Electronics at the end of a drone's arm sit in an open metal housing. The cover closes it, helps to grip the arm and carries an aerial. Datum: tube axis and motor axis cross at the origin, x outward, z up.
- Housing rim at z = 0: from x = -29 to 42, 46 mm wide between x = -14 and 24, narrowing to 28 mm at the inner end and 39 at the outer; corners 7 mm.
- M2.5 threads in the housing at (-42, ±15.2) and (-4, ±25.4).
- Arm tube, 22 mm, lies half in the housing from x = -52 to -26, and has to be squeezed.
- Wires and a plug inside reach z = 12.
- Either of two aerials, up to about 50 g, sits on z = 15, with screws at (13, ±9) and a cable at x = 30.
- Lamp window at the outer end: 14 mm wide, up to z = 11.
- Outdoors. Yearly need: 40,000.

Glass-filled nylon is stiff enough to clamp a tube and lighter than metal. At this volume it is moulded, opening straight up from the rim.

The body follows the housing's outline and rises to z = 15, where a flat roof takes either aerial with the same two 2.7 mm holes and a 6 mm cable hole. With 1.8 mm walls, 13.2 mm is left inside for wires and plug.

Toward the arm a half-round neck, 26.5 mm outside, lies on the tube. Beside the tube its lower face is cut back by 0.4 mm. If the two parts met there, the screws would only press them together; with the gap, they squeeze the tube first.

Four ears, 4 mm high, carry the screws outside the sealed room. Two stand right beside the neck, where the squeeze is needed. A notch in the outer end leaves the upper half of the lamp window open. The bare rim does not keep rain out by itself: it needs a bead of sealant, and so do the tube's entry, the edge of the lamp window and the foot of the aerial.

CAD program (CadQuery, mm):

```python
"""Tip cover."""

import math
import cadquery as cq

SKIN = 1.8  # moulded covers
TUBE_D = 22
POD = [(-29, -14), (-14, -23), (24, -23), (42, -19.5), (42, 19.5), (24, 23), (-14, 23), (-29, 14)]
POD_R = 7
POD_TOP = 15
NECK_X, NECK_D, TUBE_END = -52, 26.5, -26
POD_EARS = [(x, s * y) for x, y in ((-42, 15.2), (-4, 25.4)) for s in (1, -1)]
EAR_HIGH = 4
PINCH = 0.4  # gap beside the tube, so that the screws squeeze it
LENS_W, LENS_Z, LENS_X = 14, (-12, 11), 37.8
POST_SCREWS = [(13, 9), (13, -9)]
COAX_X = 30


def tan(degrees):
    return math.tan(math.radians(degrees))


def inset(points, by):
    """An anticlockwise outline moved inward."""
    lines = []
    for a, b in zip(points, points[1:] + points[:1]):
        length = math.dist(a, b)
        nx, ny = (a[1] - b[1]) / length, (b[0] - a[0]) / length
        lines.append((nx, ny, nx * a[0] + ny * a[1] + by))
    return [((c * e - b * f) / (a * e - b * d), (a * f - c * d) / (a * e - b * d)) for (a, b, c), (d, e, f) in zip(lines[-1:] + lines, lines)]


def levels(points, radius, rows):
    """A drafted body with round corners; rows of (height, inset)."""
    sections = []
    for z, d in rows:
        wire = cq.Wire.makePolygon([cq.Vector(x, y, z) for x, y in inset(points, d)], close=True)
        sections.append(wire.fillet2D(radius - d, wire.Vertices()))
    return cq.Workplane(obj=cq.Solid.makeLoft(sections, ruled=True))


# half of the clamp round the tube
neck = (
    cq.Workplane("YZ", origin=(NECK_X, 0, 0))
    .moveTo(-NECK_D / 2, 0)
    .threePointArc((0, NECK_D / 2), (NECK_D / 2, 0))
    .close()
    .extrude(TUBE_END - NECK_X)
)

ear = cq.Solid.makeCone(7 / 2, 7 / 2 - EAR_HIGH * tan(2), EAR_HIGH)
ears = cq.Workplane("XY").pushPoints(POD_EARS).eachpoint(lambda loc: ear.moved(loc))

cavity = levels(POD, POD_R, [(0, SKIN), (POD_TOP - SKIN, SKIN + 0.5)])

tube_seat = (
    cq.Workplane("YZ", origin=(NECK_X - 1, 0, 0))
    .circle(TUBE_D / 2)
    .extrude(TUBE_END - NECK_X + 2)
)

pinch_gap = cq.Workplane("XY", origin=(NECK_X - 1, 0, 0)).box(
    POD[0][0] - NECK_X, 50, PINCH, centered=(False, True, False)
)

notch_y = LENS_W / 2 + 0.4
notch_top_y = notch_y - LENS_Z[1] * tan(1.5)
lens_notch = (
    cq.Workplane("YZ", origin=(LENS_X + 0.5, 0, 0))
    .polyline([(-notch_y, 0), (notch_y, 0), (notch_top_y, LENS_Z[1]), (-notch_top_y, LENS_Z[1])])
    .close()
    .extrude(46 - LENS_X - 0.5)
)

ear_holes = cq.Workplane("XY").pushPoints(POD_EARS).circle(2.9 / 2).extrude(EAR_HIGH)
top = cq.Workplane("XY", origin=(0, 0, POD_TOP))
screw_holes = top.pushPoints(POST_SCREWS).circle(2.7 / 2).extrude(-2)
coax_hole = cq.Workplane("XY", origin=(COAX_X, 0, POD_TOP)).circle(6 / 2).extrude(-2)

cover = (
    levels(POD, POD_R, [(0, 0), (POD_TOP - 1, 0.5), (POD_TOP, 1.4)])
    .union(neck)
    .union(ears)
    .cut(cavity)
    .cut(tube_seat)
    .cut(pinch_gap)
    .cut(lens_notch)
    .cut(ear_holes)
    .cut(screw_holes)
    .cut(coax_hole)
)

result = cover
```
